- Holds one main rotor blade of a spraying helicopter and lets it turn about its long axis, from -6 to +15 degrees, at 1,350 rpm.
- Datum: the mast axis; distances run out along the blade.
- Inside: a 12 mm spindle that ends at 86 mm. On it are a 6001 bearing (28 x 8) from 28 mm, a 51101 thrust bearing (26 x 9) from 68 mm and another 6001 from 78 mm. The spindle's end screw reaches 95 mm.
- Blade: its root is 26.1 mm thick and begins at 100 mm. An 8 mm shoulder bolt crosses it at 122 mm; the shank is 40 mm long, with a 1.6 mm washer at each end.
- Pitch arm: held on the side by two M3 screws, at 42 and 54 mm.
- Pull of the blade: 5.8 kN.
- Rain and farm chemicals. 300 a year.

The 5.8 kN must pass from the bolt to the thrust bearing without loading the balls of the radial bearings. So the bore steps from 19 to 26.4 mm at 68 mm, and that shoulder pushes on the thrust bearing's housing washer. The outer 6001 has no shoulder.

The grip is milled from 7075 bar, 32 mm square round the bearings, with the three seats bored in line. Its thinnest ring, round the outer seat, has 340 mm²: 17 MPa.

The fork's gap is 26.3 mm, so the root slips in with 0.2 mm of play. Over the ears it measures 37 mm; with two washers that is 40.2, just more than the bolt's shank, so the nut draws the ears in on the root. Each ear is 5.35 mm thick, but the 28 mm bore runs on through the fork and leaves a shallow groove, so 4.5 mm remains at the bolt: 5,800 / (2 x 4.5 x 8) = 81 MPa. A bevel at the mouth guides the blade in.

The part in CadQuery (millimetres):

```python
"""Main grip."""

import cadquery as cq

LEAD_IN = 0.4
SEAT = {"6001": 27.98, "51101": 26.4}  # bores
GRIP_U, GRIP_W, GRIP_H, FORK_U, BOLT_U = 28, 32, 37, 94, 122
THRUST_U = 68
OUTER_BEARING_U = 78
ARM_SCREWS = (42, 54)
ROOT_T = 18
BLADE_BOLT = 8
ROOT_PLATE_T = 4
GLUE_LINE, FORK_PLAY = 0.05, 0.2  # a root slips into its fork with this play, and the bolt draws the ears in
GRIP_GAP = ROOT_T + 2 * (GLUE_LINE + ROOT_PLATE_T) + FORK_PLAY


def make_main_grip():
    end = BOLT_U + GRIP_W / 2
    fork_start = FORK_U - 12

    grip = (
        cq.Workplane("YZ", origin=(GRIP_U, 0, 0))
        .rect(GRIP_W, GRIP_W)
        .extrude(fork_start - GRIP_U)
        .edges("|X")
        .fillet(9)
    )
    fork = (
        cq.Workplane("XY")
        .box(end - fork_start, GRIP_W, GRIP_H, centered=(False, True, True))
        .edges("|Z and >X")
        .fillet(14)
        .translate((fork_start, 0, 0))
    )
    gap = (
        cq.Workplane("XY")
        .box(end + 10 - FORK_U, 2 * GRIP_W, GRIP_GAP, centered=(False, True, True))
        .edges("|Y")
        .fillet(5)
        .translate((FORK_U, 0, 0))
    )
    lead_in = (
        cq.Workplane("XZ")
        .polyline([(end - 1 - GRIP_GAP / 2, 0), (end, -GRIP_GAP / 2 - 1), (end, GRIP_GAP / 2 + 1)])
        .close()
        .extrude(GRIP_W, both=True)
    )

    bearing_r, thrust_r = SEAT["6001"] / 2, SEAT["51101"] / 2
    bore = (
        cq.Workplane("XY")
        .polyline([
            (GRIP_U, 0),
            (GRIP_U, bearing_r + LEAD_IN),
            (GRIP_U + LEAD_IN, bearing_r),
            (GRIP_U + 8, bearing_r),
            (GRIP_U + 8, 19 / 2),
            (THRUST_U, 19 / 2),
            (THRUST_U, thrust_r),
            (OUTER_BEARING_U - 1, thrust_r),
            (OUTER_BEARING_U - 1, bearing_r),  # no shoulder on this ring: the pull goes through the thrust bearing
            (end + 10, bearing_r),
            (end + 10, 0),
        ])
        .close()
        .revolve(360, (0, 0, 0), (1, 0, 0))
    )
    blade_bolt = (
        cq.Workplane("XY", origin=(BOLT_U, 0, -GRIP_H / 2))
        .circle(BLADE_BOLT / 2)
        .extrude(GRIP_H)
    )
    arm_screws = (
        cq.Workplane("XZ", origin=(0, GRIP_W / 2, 0))
        .pushPoints([(u, 0) for u in ARM_SCREWS])
        .circle(3 / 2)
        .extrude(9)
    )

    return (
        grip.union(fork)
        .cut(gap)
        .cut(lead_in)
        .cut(bore)
        .cut(blade_bolt)
        .cut(arm_screws)
    )


result = make_main_grip()
```
